A small roof on the end of a grinder's sliding table. It keeps coolant and grit off the wiper that cleans the bed's ways.

- Datum: middle of the table's vertical end face, at the height of the ways.
- The end face reaches from 3 to 48 mm up and is 310 mm wide, with three M5 threads 39 mm up, one in the middle and one 110 mm to each side.
- The wiper below is 234 mm wide, its top 24 mm up. It stands 4 mm off the face, its screw heads almost 7 mm.
- At the end of travel a casting comes within 55 mm of the end face.
- Steady coolant splash, no load but a careless hand.
- 20 machines a year, one each.

Coolant running down the table's end has to be thrown clear of the wiper and its screw heads. One bend in sheet does that, so I laser-cut the apron from 1.5 mm DC01, fold it and powder coat it. No tool is needed.

The upright flange sits on the end face from 28 to 46 mm up, under the face's top edge, with three 5.5 mm holes for the M5 screws. From its foot the lip runs 22 mm outward and drops 6 mm, a slope of about 15 degrees, so liquid runs off. That is three times as far out as the screw heads, and it still leaves 33 mm to the casting at the end of travel.

At 250 mm wide it covers the wiper with 8 mm to spare at each side. The cut edges are broken by 0.2 mm, because the fitter and the cleaner both reach in here. The sheet's four free corners are rounded to 3 mm in the laser cut, and the broken edges run on round them: left square, the lip's two would be sharp points 22 mm out, just where those hands go. The rounding takes only the outer 3 of the 8 mm to spare at each side, so the wiper stays covered.

The model, in OpenSCAD:

```openscad
// Table apron.

$fn = 96;
eps = 0.01;

CLEARANCE = 5.5;  // M5
SHEET = 1.5;  // covers and guards
SHEET_BREAK = 0.2;
ROUNDING = 3;  // free corners, where hands reach in

WAY_OFFSET = 90;
FLAT_HALF = 25;
APRON_L = 22;  // leaves 33 to the casting at the end of travel
APRON_W = 2 * (WAY_OFFSET + FLAT_HALF + 10);

LOW = 22;
CORNER = 28;
TOP = 46;
SCREW_Z = 39;

bend = 90 - atan2(CORNER - LOW, APRON_L);
setback = 2 * SHEET * tan(bend / 2);  // from the sharp corner to the start of the bend

// Section across the sheet, at its distance from the bend's axis, with broken edges.
module section() {
    a = SHEET;
    b = 2 * SHEET;
    h = APRON_W / 2;
    e = SHEET_BREAK;
    polygon([
        [a + e, -h], [b - e, -h], [b, -h + e], [b, h - e],
        [b - e, h], [a + e, h], [a, h - e], [a, -h + e]
    ]);
}

// Flat sheet from the bend towards -y, with its far end's corners rounded and edges broken.
module leg(length) {
    rotate([90, 0, 0])
        hull() {
            translate([0, 0, -eps])
                linear_extrude(length / 2)
                    section();
            for (side = [-1, 1])
                translate([SHEET, side * (APRON_W / 2 - ROUNDING), length - ROUNDING])
                    rotate([0, 90, 0]) {
                        cylinder(r = ROUNDING - SHEET_BREAK, h = SHEET);
                        translate([0, 0, SHEET_BREAK])
                            cylinder(r = ROUNDING, h = SHEET - 2 * SHEET_BREAK);
                    }
        }
}

// Sheet bent with an inside radius of its thickness.
module fold() {
    rotate([90, 0, 0])
        translate([-2 * SHEET, CORNER + setback, 0]) {
            mirror([0, 1, 0])
                leg(TOP - CORNER - setback);
            rotate([0, 0, -bend]) {
                rotate_extrude(angle = bend)
                    section();
                leg(norm([APRON_L, CORNER - LOW]) - setback);
            }
        }
}

difference() {
    fold();
    for (y = [-110, 0, 110])
        translate([-SHEET - eps, y, SCREW_Z])
            rotate([0, 90, 0])
                cylinder(d = CLEARANCE, h = SHEET + 2 * eps);
}
```
